- Function: links a robot carriage to the moving end of its cable chain.
- Datum: middle of four M8 threads in the carriage deck, at x = ±15, y = ±35. The deck ends at x = +35.
- The chain's end foot, 4 mm thick, rests 153 mm above the deck. Its two M6 screws stand at x = 163, y = ±24, and are put in from above. The chain is 100 mm wide.
- A 6 mm side plate will be welded along one edge, its inner face at y = −58.
- Load at the chain's foot: 50 N down, and 500 N along the track when the carriage hits its end buffers.
- Needed: 120 a year.

One strip of 6 mm S235, laser cut and bent to a Z, joins the two levels without a weld of its own. The foot lies on the deck under four M8 screws, the middle climbs at about 64°, and the shelf carries the chain.

The strip is 116 mm wide, so it meets the side plate at y = −58 and leaves 8 mm beside the chain. Both bends have a 6 mm inside radius, equal to the thickness.

The crash load decides the thickness. At the lower bend, 500 × 0.153 + 50 × 0.11 = 82 N m acts on 116 × 6² / 6 = 696 mm³. That is 118 MPa, half of what S235 yields at, before the side plate helps.

The shelf's M6 holes are tapped straight into the sheet, so nobody has to hold nuts under the chain.

CAD program (CadQuery, mm):

```python
"""Tow web, the same way up as in the brief; the brief's datum, on top of the deck, lies at (1385, 0, 326) here."""

import math
import cadquery as cq

CLEAR = {3: 3.4, 4: 4.5, 5: 5.5, 6: 6.6, 8: 9, 10: 11, 12: 13.5, 16: 17.5}  # clearance holes

BEAM_H = 150
BEAM_Z = 95
BEAM_TOP = BEAM_Z + BEAM_H
CROSS_TOP = 185
SEAT_H = 12
RAIL_Z = BEAM_TOP + SEAT_H
BLOCK_H = 45
CARRIAGE_T = 24
CARRIAGE_Z = RAIL_Z + BLOCK_H
DECK = CARRIAGE_Z + CARRIAGE_T
LINK_PITCH = 65
LINK_H = 62
LINKS, LINKS_BELOW, LINKS_IN_BEND = 44, 30, 7
CHAIN_X = 97
TRAY_T = 2
TRAY_FLOOR = CROSS_TOP + TRAY_T
CHAIN_Z = TRAY_FLOOR + LINK_H / 2 + 0.2


def chain_bends(rolled=0, bent=LINKS_IN_BEND):
    """The angle at each pin, once so many links have rolled off the bend onto the tray."""
    start = LINKS_BELOW + rolled
    return [180 / bent * max(0, min(k + 0.5, start + bent) - max(k - 0.5, start)) for k in range(LINKS + 1)]


def chain_pins(rolled=0, bent=LINKS_IN_BEND):
    """x, z and slope at each pin, from the fixed end to the towed one."""
    x, z, slope, pins = CHAIN_X, CHAIN_Z, 0, []
    for bend in chain_bends(rolled, bent):
        slope += bend
        pins.append((x, z, slope))
        x, z = x + LINK_PITCH * math.cos(math.radians(slope)), z + LINK_PITCH * math.sin(math.radians(slope))
    return pins


TOW_X, TOW_Z, _ = chain_pins()[-1]
TOW_T = 6
TOW_R = 6
TOW_W = 116
SHELF_Z = TOW_Z - LINK_H / 2
TOW_SECTION = [(1355, DECK + TOW_T), (1438, DECK + TOW_T), (1510, SHELF_Z), (1586, SHELF_Z)]
CHAIN_END_HOLES = [(44, 24), (44, -24)]  # from the last pin
TOW_SHELF_HOLES = [(TOW_X - x, y) for x, y in CHAIN_END_HOLES]

# the underside of the sheet, mitred at the two bends
start, foot_bend, shelf_bend, end = TOW_SECTION
slope = math.atan2(shelf_bend[1] - foot_bend[1], shelf_bend[0] - foot_bend[0])
mitre = TOW_T * math.tan(slope / 2)
under_start, under_foot, under_shelf, under_end = [
    (x + dx, z - TOW_T) for (x, z), dx in zip(TOW_SECTION, (0, mitre, mitre, 0))
]

web = (
    cq.Workplane("XZ")
    .polyline([start, foot_bend, shelf_bend, end, under_end, under_shelf, under_foot, under_start])
    .close()
    .extrude(TOW_W / 2, both=True)
)

# inside and outside radii of the bends
for (x, z), r in [
    (foot_bend, TOW_R),
    (under_foot, TOW_R + TOW_T),
    (under_shelf, TOW_R),
    (shelf_bend, TOW_R + TOW_T),
]:
    web = web.edges(cq.selectors.NearestToPointSelector((x, 0, z))).fillet(r)

# foot holes, then the chain end's holes in the shelf
web = (
    web.copyWorkplane(cq.Workplane("XY", origin=(1385, 0, DECK + TOW_T)))
    .rarray(30, 70, 2, 2)
    .hole(CLEAR[8], TOW_T)
    .copyWorkplane(cq.Workplane("XY", origin=(0, 0, SHELF_Z)))
    .pushPoints(TOW_SHELF_HOLES)
    .hole(6, TOW_T)
)

result = web
```
